The last intermediate gear of a small servo feeds the output wheel and sees nearly the full load, 77 mN·m at stall and a third of that in running, at 280 rpm on a fixed, greased 1.0 mm pin. Heights in mm are from the collar of the gear it rests on: an 11-tooth pinion of module 0.245, 3.5 across, drives it at 35 : 11 and reaches up to 2.15, and a 28-tooth output wheel of module 0.3, 9.0 across, is driven at 2.8 : 1 from 2.35 to 6.15, both on an axis 5.85 away. Another wheel turns 0.25 below its underside, a fixed boss 2.3 across faces it at 6.3, the case is 9.4 wide inside, and the yearly number is 50,000.

The output mesh decides this gear. At stall its pinion passes on about 47 N, so its 10 teeth have a module of 0.3 and use the full 3.8 face of the output wheel. With a form factor of 0.45 the root stress is 47 / (3.8 × 0.3 × 0.45) = 92 MPa, and about 31 MPa in running. PA6 takes the first only for a moment and the second at the limit of its endurance. Moulding makes wheel and pinion in one piece at low cost.

The 35-tooth wheel is 9.2 across and 2.1 thick, and stays 0.25 below the output wheel. A rim of 0.76 lies between the 1.04 bore and the pinion's roots.

The gear is 6.15 high, which leaves 0.15 of end float. The fixed boss is smaller than the pinion's root circle, so it bears on solid material and no collar is needed. The gate's stub is sunk in a pocket 0.4 deep, clear of the wheel below.

The model, in CadQuery:

```python
"""Gear 3. The top case's boss bears inside the roots of its pinion, so it needs no collar."""

import math
import cadquery as cq


class Stage:
    def __init__(self, centres, module, pinion_teeth, pinion_shift, pinion_d, wheel_teeth, wheel_shift, wheel_d, face):
        self.centres, self.module, self.face = centres, module, face
        self.pinion_teeth, self.pinion_shift, self.pinion_d = pinion_teeth, pinion_shift, pinion_d
        self.wheel_teeth, self.wheel_shift, self.wheel_d = wheel_teeth, wheel_shift, wheel_d


run_play = 0.04
free_play = 0.1
deck_z = 13.8  # height of the gear deck in the case; it cancels out of this gear's sizes
lead_in = 0.15
centres, motor_centres = 5.85, 5.8
stage_1 = Stage(motor_centres, 0.195, 9, 0.85, 2.38, 51, -1.1, 10.0, 0.55)
stage_2 = Stage(centres, 0.23, 10, 0.72, 3.0, 40, -0.26, 9.62, 0.85)
stage_3 = Stage(centres, 0.245, 11, 0.92, 3.5, 35, 0.06, 9.2, 2.1)
stage_4 = Stage(centres, 0.3, 10, 0.4, 3.82, 28, 0.15, 9.0, 3.8)
pressure_angle, backlash = 20, 0.02  # with the play of the bores, under 2 degrees at the output
tip_room, root_round = 0.07, 0.35  # the round of the roots is in modules
gear_gap = 0.25
gate_r = 2.8
gate_room = 0.4
gate_pocket_d = 1.3
gear_1_z = deck_z + free_play
gear_2_z = gear_1_z + stage_1.face + gear_gap
gear_3_z = gear_2_z + stage_2.face + gear_gap
output_z = gear_3_z + stage_3.face + gear_gap
gear_top_z = output_z + stage_4.face
pin_d = 1.0


def polar(r, angle):
    return r * math.cos(math.radians(angle)), r * math.sin(math.radians(angle))


def root_radius(stage, mate_d):
    return stage.centres - mate_d / 2 - tip_room


def tooth_ring(z, stage, teeth, shift, tip_d, mate_d, thinning, first, arcs):
    """Involute teeth at height z, each flank of so many arcs, with round roots that clear the mate's tips; the first tooth points along the angle first."""
    alpha = math.radians(pressure_angle)
    base_r, tip_r, root_r = stage.module * teeth / 2 * math.cos(alpha), tip_d / 2, root_radius(stage, mate_d)
    foot_r = root_r + root_round * stage.module
    involute = lambda a: math.tan(a) - a
    at_base = (math.pi / 2 + 2 * shift * math.tan(alpha) - thinning / stage.module) / teeth + involute(alpha)
    half = lambda r: math.degrees(at_base - involute(math.acos(min(base_r / r, 1))))
    start_r = max(base_r, foot_r)
    radii = [start_r + (k / (2 * arcs)) ** 1.3 * (tip_r - start_r) for k in range(2 * arcs + 1)]
    step = 360 / teeth
    ring = cq.Workplane("XY", origin=(0, 0, z)).moveTo(*polar(foot_r, first - half(foot_r)))
    for k in range(teeth):
        mid = first + k * step
        rising = [polar(r, mid - half(r)) for r in radii]
        falling = [polar(r, mid + half(r)) for r in reversed(radii)]
        if foot_r < base_r:
            ring = ring.lineTo(*rising[0])
        for n in range(arcs):
            ring = ring.threePointArc(*rising[2 * n + 1:2 * n + 3])
        ring = ring.threePointArc(polar(tip_r, mid), falling[0])
        for n in range(arcs):
            ring = ring.threePointArc(*falling[2 * n + 1:2 * n + 3])
        if foot_r < base_r:
            ring = ring.lineTo(*polar(foot_r, mid + half(foot_r)))
        ring = ring.threePointArc(polar(root_r, mid + step / 2), polar(foot_r, mid + step - half(foot_r)))
    return ring.close()


def wheel_outline(stage):
    """A stage's wheel, with a gap on +X. It carries the backlash."""
    return tooth_ring(0, stage, stage.wheel_teeth, stage.wheel_shift, stage.wheel_d, stage.pinion_d, backlash, 180 / stage.wheel_teeth, 1)


def pinion_outline(stage, z=0):
    """A stage's pinion, with a tooth on +X."""
    return tooth_ring(z, stage, stage.pinion_teeth, stage.pinion_shift, stage.pinion_d, stage.wheel_d, 0, 0, 2)


wheel_stage = stage_3
pinion_stage = stage_4
height = gear_top_z - gear_3_z
shaft_d = pin_d
pocket_h = gate_room

face = wheel_stage.face
gear = (
    wheel_outline(wheel_stage).extrude(face)
    .union(pinion_outline(pinion_stage, face).extrude(height - face))
    .faces("<Z").workplane(origin=(0, 0, 0))
    .cskHole(shaft_d + run_play, shaft_d + 2 * lead_in, 90)
)

# Pocket of the gate
pocket = cq.Workplane("XY", origin=(gate_r, 0, 0)).circle(gate_pocket_d / 2).extrude(pocket_h, taper=10)

result = gear.cut(pocket)
```
